Please design the main housing of a lens focuser, 500 a year, outdoors in dew. Origin: the motor axis on the front face; depths run backward.

- NEMA 17 motor, 42.3 square, 25 long: pilot 22 x 2, M3 on a 31 square. Its 22 mm shaft must end 14 mm in front.
- A 27.95 mm hub sits 5.8 deep. It must lock at any angle against 0.64 N m, by its groove at depth 2.7 (floor radius 13.2).
- A bracket on the front: M3 screws at (±16, ±24), 3 mm dowels at (-18, 8) and (18, -8).
- Boards 42.2 (x) by 55.2 (y), the first resting at depth 41.7. M2.5 screws at (±16, ±24) hold boards and rear cap, which closes depth 60.
- The cap's port panel fills an opening on the -x side: 43.2 wide at the rear, 40.8 at its front end, 20 long.
- Four motor leads coil on the motor's +y side.

A lens barrel passes 23.3 mm from the axis on +x. The motor's heat must escape.

Motor, hub and bracket all locate on the front wall, so one milled 6061 block keeps them in line and carries off the heat. It is 46 x 60 mm and 60 long, just inside the barrel's limit, and anodised.

The shaft length fixes the wall at 8 mm. A 28 mm seat, 5.8 deep, runs into the 22 mm motor pilot on the same axis. The motor's screw heads sink 4 mm, leaving 4 mm under them.

Four radial M3 holes take set screws that lock the hub. They share 0.644 / 0.0132 = 49 N, about 12 N each. Each has 9 mm of thread; the two longer holes are opened to 3.2 mm outside it.

Behind the wall a 43 mm square room takes the motor, and a channel 26 mm wide takes the leads. The corners beside the channel stay solid: they carry the bracket's threads in front and form the boards' shelf behind. The side walls are 1.5 mm, top and bottom 2 mm.

The part in CadQuery (millimetres):

```python
"""Shell."""

import math
import cadquery as cq

LEAD = 0.3  # lead-in on bores and shaft ends
DRILL_POINT = 0.3  # height of a 118 degree point for each mm of diameter
PIN_TIGHT = 0.02  # holes for pressed pins are reamed this much under
PITCH = {2: 0.4, 2.5: 0.45, 3: 0.5, 4: 0.7, 5: 0.8}
SHELL_L, SHELL_W, SHELL_H, SHELL_CHAMFER = 60, 46, 60, 5
SHELL_CORNER_R, SHELL_EDGE_R = 1.5, 1
FRONT_WALL = 8
ROOM_W, ROOM_H, ROOM_R = 43, 56, 6.5
CHANNEL_W = 26  # way for the motor leads
SHELF_Z = -41.7  # carries the driver board
POST_X, POST_Y = 16, 24  # screws of cap and bracket
STACK_TAP, BRACKET_TAP = 7.7, 8
DOWELS = [(-18, 8), (18, -8)]
DOWEL_D = 3
NOTCH_L, NOTCH_MOUTH, NOTCH_END, NOTCH_R, NOTCH_DEPTH = 20, 43.2, 40.8, 2, 1.6
LOCK_Z, LOCK_RELIEF_D, LOCK_THREAD_R, LOCK_MOUTH_D = -2.7, 3.2, 23, 3.5
VENT_Z, VENT_D = -50, 1.2
HUB_D, HUB_SEAT = 28, 5.8
MOTOR_HOLES = 31
MOTOR_PILOT_D = 22
MOTOR_SINK_D, MOTOR_SINK = 6, 4


def polar(r, degrees):
    return r * math.cos(math.radians(degrees)), r * math.sin(math.radians(degrees))


def corners(x, y):
    return [(x, y), (-x, y), (-x, -y), (x, -y)]


def octagon(w, h, c):
    x, y = w / 2, h / 2
    return [(x, c - y), (x, y - c), (x - c, y), (c - x, y), (-x, y - c), (-x, c - y), (c - x, -y), (x - c, -y)]


def turned(points):
    """A turned piece, from (radius, z)."""
    return cq.Workplane("XZ").polyline(points).close().revolve(360, (0, 0, 0), (0, 1, 0))


def lock_mouths():
    """Where the set screws' holes leave the shell, as (angle, radius)."""
    return [(0, SHELL_W / 2), (90, SHELL_H / 2), (180, SHELL_W / 2), (270, SHELL_H / 2)]


def room(w, h, z):
    """A room with rounded corners, from z down through the open end."""
    return cq.Workplane("XY", origin=(0, 0, z)).rect(w, h).extrude(-SHELL_L).edges("|Z").fillet(ROOM_R)


def notch_outline(past=0):
    """The port panel's outline as (y, z); past lengthens it behind the shell."""
    taper = (NOTCH_MOUTH - NOTCH_END) / 2 / NOTCH_L
    mouth, end, z = NOTCH_MOUTH / 2 + past * taper, NOTCH_END / 2, NOTCH_L - SHELL_L
    return [(-mouth, -SHELL_L - past), (mouth, -SHELL_L - past), (end, z), (-end, z)]


def drilled(d, depth):
    """A blind hole down from the origin, with its drill point."""
    return turned([(0, 0), (0, -depth - DRILL_POINT * d), (d / 2, -depth), (d / 2, 0)])


def tap_drill_depth(d, depth):
    return depth + 1.6 * PITCH[d]


def tapped(d, depth):
    """A blind thread down from the origin, with its core hole below."""
    core, floor = d - PITCH[d], tap_drill_depth(d, depth)
    return turned([(0, 0), (0, -floor - DRILL_POINT * core), (core / 2, -floor), (core / 2, -depth), (d / 2, -depth), (d / 2, 0)])


def facing(origin, normal):
    return cq.Workplane(cq.Plane(origin=origin, normal=normal))


shell = (
    cq.Workplane("XY")
    .polyline(octagon(SHELL_W, SHELL_H, SHELL_CHAMFER))
    .close()
    .extrude(-SHELL_L)
    .edges("|Z")
    .fillet(SHELL_CORNER_R)
    .faces(">Z")
    .edges()
    .fillet(SHELL_EDGE_R)
)
shell = shell.cut(room(ROOM_W, ROOM_H, SHELF_Z))
shell = shell.cut(room(ROOM_W, ROOM_W, -FRONT_WALL).union(room(CHANNEL_W, ROOM_H, -FRONT_WALL)))
notch = (
    cq.Workplane("YZ", origin=(-SHELL_W / 2, 0, 0))
    .polyline(notch_outline(past=1))
    .close()
    .extrude(NOTCH_DEPTH)
    .edges("|X")
    .edges(">Z")
    .fillet(NOTCH_R)
)
shell = shell.cut(notch)

# Hub seat and motor pilot, in line
shell = (
    shell.pushPoints([(0, 0)])
    .cboreHole(MOTOR_PILOT_D, HUB_D, HUB_SEAT, FRONT_WALL)
    .faces(">Z")
    .edges("%CIRCLE")
    .edges(cq.selectors.RadiusNthSelector(-1))
    .chamfer(LEAD)
)
shell = (
    shell.pushPoints(corners(MOTOR_HOLES / 2, MOTOR_HOLES / 2))
    .cboreHole(3.4, MOTOR_SINK_D, MOTOR_SINK, FRONT_WALL)
    .pushPoints(DOWELS)
    .cskHole(DOWEL_D - PIN_TIGHT, DOWEL_D + 2 * LEAD, 90, FRONT_WALL)
)
bracket_tap = tapped(3, BRACKET_TAP)
stack_tap = tapped(2.5, STACK_TAP).rotate((0, 0, 0), (1, 0, 0), 180)
for x, y in corners(POST_X, POST_Y):
    shell = shell.cut(bracket_tap.translate((x, y, 0)))
    shell = shell.cut(stack_tap.translate((x, y, SHELF_Z)))

# Four set screws lock the hub; the two long holes are relieved
for plane in ("YZ", "XZ"):
    shell = shell.cut(cq.Workplane(plane, origin=(0, 0, LOCK_Z)).circle(3 / 2).extrude(SHELL_H / 2, both=True))
for side in (-1, 1):
    relief = drilled(LOCK_RELIEF_D, SHELL_H / 2 - LOCK_THREAD_R).rotate((0, 0, 0), (1, 0, 0), -90 * side)
    shell = shell.cut(relief.translate((0, side * SHELL_H / 2, LOCK_Z)))
for angle, r in lock_mouths():
    shell = (
        shell.copyWorkplane(facing((*polar(r, angle), LOCK_Z), (*polar(1, angle), 0)))
        .pushPoints([(0, 0)])
        .cskHole(3, LOCK_MOUTH_D, 90, 1)
    )
shell = (
    shell.copyWorkplane(facing((0, SHELL_H / 2, VENT_Z), (0, 1, 0)))
    .pushPoints([(0, 0)])
    .hole(VENT_D, SHELL_H - ROOM_H)
)

result = shell
```
